- Closes the end of a ventilated attic and lets out the cooling air of a 7.5 kW compressor: 0.19 m³/s through each end, at no more than 1.5 m/s.
- Datum: top outer corner of the end wall; y across the house, z up, x outward.
- The wall is 1480 mm wide. The roof's underside rises at 25° from z = 163 at both sides to 508 in the middle.
- The roof's edges hang down 50 mm outside this part, with their inner faces at x = 188.7. Each has four 6 mm holes, 48, 261, 474 and 687 mm from its side and 23.7 mm below the roof's underside, square to the slope. Seen from outside, the left roof sheet has one more, down through its slope, 430 mm from its side at x = 174.
- A tab at each lower corner lies behind this part at x = 187.5, with a pilot hole 29 mm from the side at z = 35.
- The ridge cover's end needs two screws at y = 740, z = 378 and 433.
- Gusts of 40 m/s, rain, snow. 120 a year.

At 1.5 m/s, 0.19 m³/s needs at least 0.127 m² of openings. Five full-width rows in the face, below the roof's lowest edges, give 0.061 m², so I fold its foot inward as a 165 mm soffit and perforate both.

Each has four fields, 17 holes wide: five rows in the face and six in the soffit. That makes 748 holes of 12 × 15 mm, or 0.135 m², and through these alone the air leaves at 1.4 m/s. The soffit ends 24 mm before the wall. The face's fields end at z = 94.5, below the roof's hanging edges, so nothing covers them.

The part is one sheet of 1.27 mm 5052 aluminium. The laser cuts the vents with the outline, and the brake folds the soffit and two 30 mm flanges along the slopes. These flanges stiffen the edge and lie under the roof sheets. The thickness fits between roof edge and corner tab.

A 40 m/s gust presses with 0.5 × 1.25 × 40² = 1.0 kPa, or about 0.5 kN on the face, which the screws along both slopes and at the corners share.

The model, in FreeCAD:

```python
"""Gable. The origin is the brief's datum, but x runs into the house here, so the face lies at x = -188.7.
Seen from outside, y runs from right to left."""

from math import cos, hypot, radians, sin, tan
import FreeCAD as App
import Part
from FreeCAD import Vector

WIDTH = 1480
SKIN = 1.27
SCREW_HOLE = 6
SCREW_PILOT = 4.2
OVERHANG, PITCH, FASCIA_DROP, EAVE, RAKE, SOFFIT = 190, 25, 30, 164, 50, 165
CAP_SCREWS = (378, 433)
RAKE_SCREWS, GABLE_SCREW = [48 + 213 * i for i in range(4)], (29, 35)
VENT_HOLE, VENT_PITCH, VENT_COLUMNS, VENT_FIELD, VENT_AT = (12, 15), (18.5, 23), 17, 333, 41
X, Y, Z = Vector(1, 0, 0), Vector(0, 1, 0), Vector(0, 0, 1)


def prism(points, z0, z1):
    corners = [Vector(x, y, z0) for x, y in points]
    return Part.Face(Part.makePolygon(corners + corners[:1])).extrude(Z * (z1 - z0))


def drill(places, d, depth):
    """Holes down from each place, a point and the way it faces."""
    return [Part.makeCylinder(d / 2, depth, point, way * -1) for point, way in places]


def perforate(hole, pitch, count, fields, depth, on):
    """Grids of openings about the points in fields, from the plane down."""
    openings = []
    for x, y in fields:
        for i in range(count[0]):
            for j in range(count[1]):
                corner = Vector(x + (i - (count[0] - 1) / 2) * pitch[0] - hole[0] / 2,
                                y + (j - (count[1] - 1) / 2) * pitch[1] - hole[1] / 2,
                                -depth - 0.1)
                box = Part.makeBox(hole[0], hole[1], 2 * depth + 0.2)
                box.Placement = on.multiply(App.Placement(corner, App.Rotation()))
                openings.append(box)
    return openings


def left_of(a, b):
    run = hypot(b[0] - a[0], b[1] - a[1])
    return (a[1] - b[1]) / run, (b[0] - a[0]) / run


def moved_corner(point, n, by_n, m, by_m):
    """Where two edges meet after each has moved along its normal."""
    turn = n[0] * m[1] - n[1] * m[0]
    return point[0] + (by_n * m[1] - by_m * n[1]) / turn, point[1] + (by_m * n[0] - by_n * m[0]) / turn


def flange(a, b, leg, t):
    """Folds a leg down from the edge a-b of a sheet that lies under the XY plane, left of that edge."""
    r = t
    along = (b - a).normalize()
    out = along.cross(Z)

    def at(x, z):
        return a + out * x + Z * z

    def bend(radius):
        return [at(radius * sin(radians(angle)), radius * cos(radians(angle)) - r - t) for angle in (0, 45, 90)]

    outer, inner = bend(r + t), bend(r)
    toe_out, toe_in = at(r + t, -leg), at(r, -leg)
    section = Part.Wire([
        Part.Arc(*outer).toShape(),
        Part.LineSegment(outer[2], toe_out).toShape(),
        Part.LineSegment(toe_out, toe_in).toShape(),
        Part.LineSegment(toe_in, inner[2]).toShape(),
        Part.Arc(*inner[::-1]).toShape(),
        Part.LineSegment(inner[0], outer[0]).toShape(),
    ])
    return Part.Face(section).extrude(b - a)


def tray(points, t, legs):
    """A sheet under the XY plane, to outside sizes, with a leg folded down from each edge that has one."""
    count = len(points)
    normals = [left_of(points[i], points[(i + 1) % count]) for i in range(count)]
    inset = [2 * t * bool(leg) for leg in legs]
    web = [moved_corner(points[i], normals[i - 1], inset[i - 1], normals[i], inset[i]) for i in range(count)]
    flanges = []
    for i, leg in enumerate(legs):
        if leg:
            a, b = Vector(*web[i], 0), Vector(*web[(i + 1) % count], 0)
            relief = (b - a).normalize() * t
            start = a + relief * int(bool(legs[i - 1]))
            end = b - relief * int(bool(legs[(i + 1) % count]))
            flanges.append(flange(start, end, leg, t))
    return prism(web, -t, 0).multiFuse(flanges).removeSplitter()


def roof_z(y, under=0):
    return EAVE + (min(y, WIDTH - y) + SKIN) * tan(radians(PITCH)) - under / cos(radians(PITCH))


def roof_screws(rear):
    """The screws of one roof sheet, by what they go into; the rear sheet is the one toward y = 1480."""
    side = 1 if rear else -1
    across = (lambda y: WIDTH - y) if rear else (lambda y: y)
    up = Vector(0, side * sin(radians(PITCH)), cos(radians(PITCH)))

    def slope(x, y):
        return Vector(x, across(y), roof_z(y)), up

    return {"gable": [(Vector(-OVERHANG, across(y), roof_z(y, RAKE / 2)), X * -1) for y in RAKE_SCREWS] + [slope(16 - OVERHANG, 430)] * rear,
            "tab": [(Vector(SKIN - OVERHANG, across(GABLE_SCREW[0]), GABLE_SCREW[1]), X * -1)]}


def both_slopes(kind):
    return roof_screws(False)[kind] + roof_screws(True)[kind]


CAP_PLATE_SCREWS = [(Vector(-OVERHANG - SKIN, WIDTH / 2, z), X * -1) for z in CAP_SCREWS]


def gable_outline(foot, gap=0):
    return [(gap, foot), (WIDTH - gap, foot), *[(y, roof_z(y, SKIN)) for y in (WIDTH - gap, WIDTH / 2, gap)]]


def gable_plane(x):
    return App.Placement(Vector(x, WIDTH, 0), App.Rotation(Y * -1, Z, X * -1, "ZXY"))


face = gable_plane(SKIN - OVERHANG)
soffit = App.Placement(Vector(-OVERHANG, 0, -FASCIA_DROP), App.Rotation(Y, X, Z * -1, "ZXY"))
fields = [WIDTH / 2 + (i - 1.5) * VENT_FIELD for i in range(4)]

part = tray(gable_outline(-FASCIA_DROP, 2.5), SKIN, (SOFFIT, 0, 30, 30, 0))
part.Placement = face

holes = drill(both_slopes("gable") + CAP_PLATE_SCREWS, SCREW_PILOT, 4 * SKIN)
holes += drill(both_slopes("tab"), SCREW_HOLE, SKIN)
holes += perforate(VENT_HOLE, VENT_PITCH, (VENT_COLUMNS, 5), [(y, VENT_AT) for y in fields], SKIN, face)
holes += perforate(VENT_HOLE, VENT_PITCH, (VENT_COLUMNS, 6), [(y, SOFFIT / 2 + 3) for y in fields], SKIN, soffit)

result = part.cut(holes)
Part.show(result)
```
